A camera ball tilts between the two arms of a fork under a drone's nose. One arm holds the tilt motor, the other its angle sensor, in a housing of the same shape. Each arm, with its cables, needs a smooth outer cheek. The same part should fit both sides.

All sizes start at the ball's centre.

1. The ball has a radius of 85 mm and is cut flat 66 mm out to the side. The cheek should carry its sphere on.
2. Above the centre the shape narrows to a radius of 77 mm at 95 mm up.
3. The arm is a plate whose outer face lies 71.5 mm out, with an edge radius of 46 mm below the tilt axis. A motor housing of 33 mm radius and a cable rib 40 mm wide, running up from it, stand out to 75 mm.
4. The fuselage begins 78 mm up. The cheek goes on from the side, after the turret is hung.
5. Rain and a 33 m/s wind. 120 a year.

To look like one ball, the cheek has to start close to the ball's flat and follow its sphere. I start it 67 mm out, 1 mm clear of the turning ball, and end it 76 mm up, below the fuselage. The hidden side is the arm's shape in reverse, so I sinter it from PA12: each side of the wall can have its own form, and no mould has to pay for itself.

Over the motor housing and the cable rib the wall is 2 mm, with 0.3 mm of play round the arm. Elsewhere the cheek is solid down to the arm's plate, and its rim laps the plate's edge. A square edge of 0.8 mm avoids a feather edge where the sphere runs out.

Seven 2.2 mm screws stand in a ring outside the housing, where the nylon is at least 4.4 mm deep. Their heads sink below the surface and leave 1.5 mm under them. They can be reached from the side with the turret in place.

The wall alone would not keep the rain out. At the cheek's top end its inside lies 77.9 mm out and the cable rib's face 75 mm, which would leave a slit 40 mm long and up to 2.9 mm wide that leads down into the motor housing. So the top has a lip 2 mm thick that reaches in to 0.3 mm from the rib's face. The cheek is bedded on sealant along that lip, down both sides of the rib beside it, and on the arm's plate, all round the housing and the rib. The cable slot in the rib's face is open up to 75 mm, so the bead follows the lip's upper edge, where the face is whole.

CAD program (build123d, mm):

```python
"""Fork cover. The cheek of the fork, flush with the ball."""

from build123d import *

CUT, KEEP = Mode.SUBTRACT, Mode.INTERSECT
X = Vector(1, 0, 0)
Y = Vector(0, 1, 0)
SIDES = (-1, 1)
CLEAR = {2.2: 2.6, 2.5: 2.9, 2.9: 3.4, 3: 3.4, 4: 4.5, 5: 5.5, 6: 6.6}
BALL_R = 85
CHEEK_Y, CHEEK_TOP, CHEEK_WALL, CHEEK_PLAY, CHEEK_SEAT, CHEEK_RIM, NECK_R = 67, 76, 2, 0.3, 1.5, 0.8, 77  # the cheek carries the ball's sphere on, and ends 2 mm below the fuselage
FORK_Y = (60, 75)  # the arm's inner and outer faces
FORK_PLATE_Y = 71.5
FORK_BOSS_R = 33
FORK_RIB = 20
FORK_RIM = 1.5
BRIDGE_Z = (86, 95)
FORK_COVER_SCREWS = [(0, -38), *((side * x, z) for x, z in ((27, -27), (38, 2), (28, 28)) for side in SIDES)]


def block(xs, ys, zs, mode=Mode.ADD, r=0, about=Axis.Z):
    """A block between the given limits; r rounds its edges along one axis."""
    (x0, x1), (y0, y1), (z0, z1) = sorted(xs), sorted(ys), sorted(zs)
    solid = Solid.make_box(x1 - x0, y1 - y0, z1 - z0, Plane((x0, y0, z0)))
    add(solid.fillet(r, solid.edges().filter_by(about)) if r else solid, mode=mode)


def boss(places, along, d, length, mode=Mode.ADD):
    """Round bosses, or holes, that start at the given places."""
    add([Solid.make_cylinder(d / 2, length, Plane(Vector(p), z_dir=along)) for p in places], mode=mode)


def holes(places, along, d, depth):
    boss(places, along, d, depth, CUT)


def both(v):
    return -v, v


def fork_body(wall=0):
    """What turns about the pan axis, less a wall: the ball's sphere, which narrows above its equator into a neck."""
    with BuildPart() as part:
        with BuildSketch(Plane.XZ):
            with BuildLine():
                globe = RadiusArc((0, wall - BALL_R), (BALL_R - wall, 0), wall - BALL_R)
                neck = TangentArc(globe @ 1, (NECK_R - wall, BRIDGE_Z[1]), tangent=(0, 1))
                Polyline(neck @ 1, (0, BRIDGE_Z[1]), globe @ 0)
            make_face()
        revolve(axis=Axis.Z)
    return part.part


def cheek_prism(wall, rim):
    """A cheek's outline, drawn through along the tilt axis: it leaves the cheek's edge a square rim."""
    outline = (fork_body(wall) & Face.make_rect(4 * BALL_R, 4 * BALL_R, Plane((0, CHEEK_Y + rim, 0), X, -Y))).face()
    return Solid.extrude(outline.translate(-Y * 10), Y * 30)


def fork_core(play, out):
    """A fork arm's plate, with the boss round its motor and the rib over its cables, which reach as far as out."""
    with BuildPart() as part:
        block(both(BALL_R), (CHEEK_Y - play, FORK_PLATE_Y), (-BALL_R, BRIDGE_Z[1]))
        add(cheek_prism(CHEEK_WALL + CHEEK_PLAY - play, FORK_RIM), mode=KEEP)
        boss([(0, CHEEK_Y, 0)], Y, 2 * (FORK_BOSS_R + play), out - CHEEK_Y)
        block(both(FORK_RIB + play), (CHEEK_Y, out), (0, BRIDGE_Z[1]))
    return part.part


with BuildPart() as room:
    add(fork_core(CHEEK_PLAY, BALL_R))
    add(fork_body(CHEEK_WALL), mode=KEEP)
    block(both(BALL_R), (FORK_Y[1] + CHEEK_PLAY, BALL_R), (CHEEK_TOP - CHEEK_WALL, BRIDGE_Z[1]), CUT)  # leaves a lip over the cable rib, against rain
with BuildPart() as part:
    add(fork_body())
    block(both(BALL_R), (CHEEK_Y, BALL_R + 1), (-BALL_R, CHEEK_TOP), KEEP)
    add(cheek_prism(0, CHEEK_RIM), mode=KEEP)
    add(room.part, mode=CUT)
    holes([(x, FORK_PLATE_Y, z) for x, z in FORK_COVER_SCREWS], Y, CLEAR[2.2], 10)
    holes([(x, FORK_PLATE_Y + CHEEK_SEAT, z) for x, z in FORK_COVER_SCREWS], Y, 4.6, 10)

result = part.part
```
